- Job: close one end of a robot's main beam and carry the control cabinet there.
- Beam: mild steel tube, 190 x 90 mm inside, inside corners R5, walls 5 mm, the top one milled down to 4 mm over most of its width. The plate must not stand out past the tube's end.
- Datum: the middle of the tube's opening.
- Cabinet: held by four M8 screws at 52 mm to each side, at heights +24 and -29 mm. They come from outside through 1.5 mm sheet and reach 10.5 mm into the beam.
- Cables: pass from cabinet to beam on the middle line at height -11 mm, through a rubber grommet 47 mm across that stands proud of the cabinet's wall.
- Load: 15 kg of cabinet, centred 120 mm outside the tube's end; no motion.
- Indoors, in a moulding hall. 300 a year.

The cabinet's weight makes 147 N × 120 mm = 17.7 N m. Over the 53 mm between the screw rows that is about 330 N on the upper pair, so thread length matters more than strength.

A plate of S235, 10 mm thick, gives each M8 ten millimetres of thread with no nuts inside a closed beam. It is the same steel as the tube, so it can be welded in flush. The outline is 189.8 x 89.8 mm with R5 corners: 0.1 mm a side, close enough to place the threads before welding; a tube that runs tight is met by grinding the plate.

Laser cutting makes the outline and the cable hole in one go, and only the four threads follow. The hole is 50 mm, which clears the 47 mm grommet and leaves 8.9 mm of plate under it.

The part in build123d (millimetres):

```python
"""End plate, seen from the cabinet: x across the beam, y up, z outward from the plate's inner face.

The middle of the tube's opening lies at x = 100, y = -49.
"""

import math
from collections import namedtuple
from build123d import *

SKIM = 1                                            # milled off the beam's top; y = 0 is the milled face
BEAM_W = 200
BEAM_H = 100
BEAM_R = 10
BEAM_WALL, END_PLATE_T, WELD_GAP = 5, 10, 0.1       # the welder grinds the plate to suit the tube
BEAM_MIDDLE = SKIM - BEAM_H / 2
PORT_D = 44
DUCT_Z = -60
CABINET_BOLTS = [(y, z) for y in (48, 152) for z in (-25, -78)]
NZ = (0, 0, -1)
CUT = Mode.SUBTRACT
STANDING = (Align.CENTER, Align.CENTER, Align.MIN)
PITCH = {2.5: 0.45, 3: 0.5, 4: 0.7, 5: 0.8, 6: 1, 8: 1.25, 10: 1.5, 12: 1.75, 16: 1.5, 25: 1.5, 32: 1.5, 40: 1.5}
POINT = math.tan(math.radians(31))                  # of a 118 degree drill, a unit of radius
Holes = namedtuple("Holes", "at way d depth through kind sink head fine", defaults=(True, "drilled", None, None, None))


def tapped(m, at, way, depth, through=False, fine=None):
    return Holes(at, way, m, depth, through, "tapped", fine=fine)


def pitch_of(holes):
    return holes.fine or PITCH[holes.d]


def core_of(holes):
    """Diameter and full depth of the drilled hole."""
    if holes.kind != "tapped":
        return holes.d, holes.depth
    return holes.d - pitch_of(holes), holes.depth + 2 * pitch_of(holes)


def frame(origin, z_dir, x_dir=None):
    return Location(Plane(origin=origin, x_dir=x_dir, z_dir=z_dir))


def drill(*patterns):
    for holes in patterns:
        with Locations(*[frame(at, holes.way) for at in holes.at]):
            Cylinder(holes.d / 2, holes.depth, align=STANDING, mode=CUT)
            if holes.sink:
                Cylinder(holes.sink[0] / 2, holes.sink[1], align=STANDING, mode=CUT)
            if holes.head:
                Cone(holes.head / 2, 0, holes.head / 2, align=STANDING, mode=CUT)
            if holes.kind == "reamed":
                Cone(holes.d / 2 + 0.3, holes.d / 2, 0.3, align=STANDING, mode=CUT)
            if not holes.through:
                d, depth = core_of(holes)
                Cylinder(d / 2, depth, align=STANDING, mode=CUT)
                with Locations((0, 0, depth)):
                    Cone(d / 2, 0, d / 2 * POINT, align=STANDING, mode=CUT)


END_PLATE_HOLES = {"cabinet": tapped(8, [(y, z, END_PLATE_T) for y, z in CABINET_BOLTS], NZ, END_PLATE_T, True)}

with BuildPart() as plate:
    with BuildSketch():
        with Locations((BEAM_W / 2, BEAM_MIDDLE)):
            RectangleRounded(BEAM_W - 2 * (BEAM_WALL + WELD_GAP), BEAM_H - 2 * (BEAM_WALL + WELD_GAP), BEAM_R - BEAM_WALL)
        with Locations((BEAM_W / 2, DUCT_Z)):
            Circle(PORT_D / 2 + 3, mode=CUT)    # clears the cabinet's grommet
    extrude(amount=END_PLATE_T)
    drill(*END_PLATE_HOLES.values())

result = plate.part
```
